Depths are measured down from the lower face of the bearings.

- The piece clamps the outer rings of two bearings (32 mm outside, 27.2 mm ring bore at that face) in an aluminium block, and keeps their grease off a belt below.
- The block has a 50.5 mm recess whose floor is at 2 and whose mouth is at 10. Its four M4 threads, 8 mm deep, start in that floor, 90° apart on a 40 mm circle.
- Under the block lies a base plate with a 50 mm seat, floor at 12.5. This piece must centre the two.
- A sleeve, 16 mm across, turns in the middle. The bought lip seal is 16 x 26 x 7 mm.
- A locknut, 24 mm across its corners, turns with its upper face at 11.
- Load: 5,000 N downward from the bearings when the rod is pushed.
- Make 1,200 a year.

All the push on the rod passes through here, so the piece is steel: C45, turned and blackened. Pilot, nose and seal seat are done in one chucking, which keeps the seal true to the bearings.

The nose, 31.95 mm across, bears on the rings with about 171 mm² after its chamfers: 5,000 / 171 = 29 MPa. It stands 2.5 mm above the flange while the recess floor is only 2 mm away. The remaining 0.5 mm gap makes sure that the nose clamps and not the flange.

The flange is 49.95 mm across and 9.5 mm thick. It stands 2 mm out of the block into the plate's seat and so centres the plate. Four M4 screws carry 1,250 N each, or 142 MPa, with their heads sunk 4.5 mm.

The seal sits in a 26 mm bore, 8 mm deep from the nose. A recess of 27 x 1.5 mm underneath leaves 0.5 mm above the locknut.

The model, in OpenSCAD:

```openscad
// Bearing retainer. z = 0 is its underside, at depth 12; z points up, to the bearings' lower face at z = 12.

$fn = 96;
eps = 0.01;

EDGE = 0.5;  // broken edges and lead-ins
SLIP = 0.05;  // play of a pilot
CLEAR = 4.5;  // clearance holes, M4
HEAD_BORE = 7.5;
BEARING_D = 32;
RETAINER_D = 50;
RETAINER_H = 9.5;
RETAINER_NOSE = 2.5;
RETAINER_PCD = 40;
RETAINER_SINK = 4.5;
RETAINER_THROAT = 22;
RETAINER_RECESS_D = 27;
RETAINER_RECESS = 1.5;
SEAL_D = 26;
SEAL_SEAT = 8;

top = RETAINER_H + RETAINER_NOSE;

module body() {
    r = (RETAINER_D - SLIP) / 2;
    nose_r = (BEARING_D - SLIP) / 2;
    seal_r = SEAL_D / 2;
    rotate_extrude()
        polygon([
            [RETAINER_RECESS_D / 2, 0],
            [r - EDGE, 0],
            [r, EDGE],
            [r, RETAINER_H - EDGE],
            [r - EDGE, RETAINER_H],
            // the nose clamps the outer rings
            [nose_r, RETAINER_H],
            [nose_r, top - EDGE],
            [nose_r - EDGE, top],
            // H8, for the lip seal
            [seal_r + EDGE, top],
            [seal_r, top - EDGE],
            [seal_r, top - SEAL_SEAT],
            [RETAINER_THROAT / 2, top - SEAL_SEAT],
            // room for the locknut
            [RETAINER_THROAT / 2, RETAINER_RECESS],
            [RETAINER_RECESS_D / 2, RETAINER_RECESS]
        ]);
}

// A screw hole with its head bore in the underside.
module screw_hole() {
    translate([0, 0, -eps]) {
        cylinder(d = CLEAR, h = RETAINER_H + 2 * eps);
        cylinder(d = HEAD_BORE, h = RETAINER_SINK + eps);
    }
}

difference() {
    body();
    for (a = [0, 90, 180, 270])
        rotate([0, 0, a])
            translate([RETAINER_PCD / 2, 0, 0])
                screw_hole();
}
```
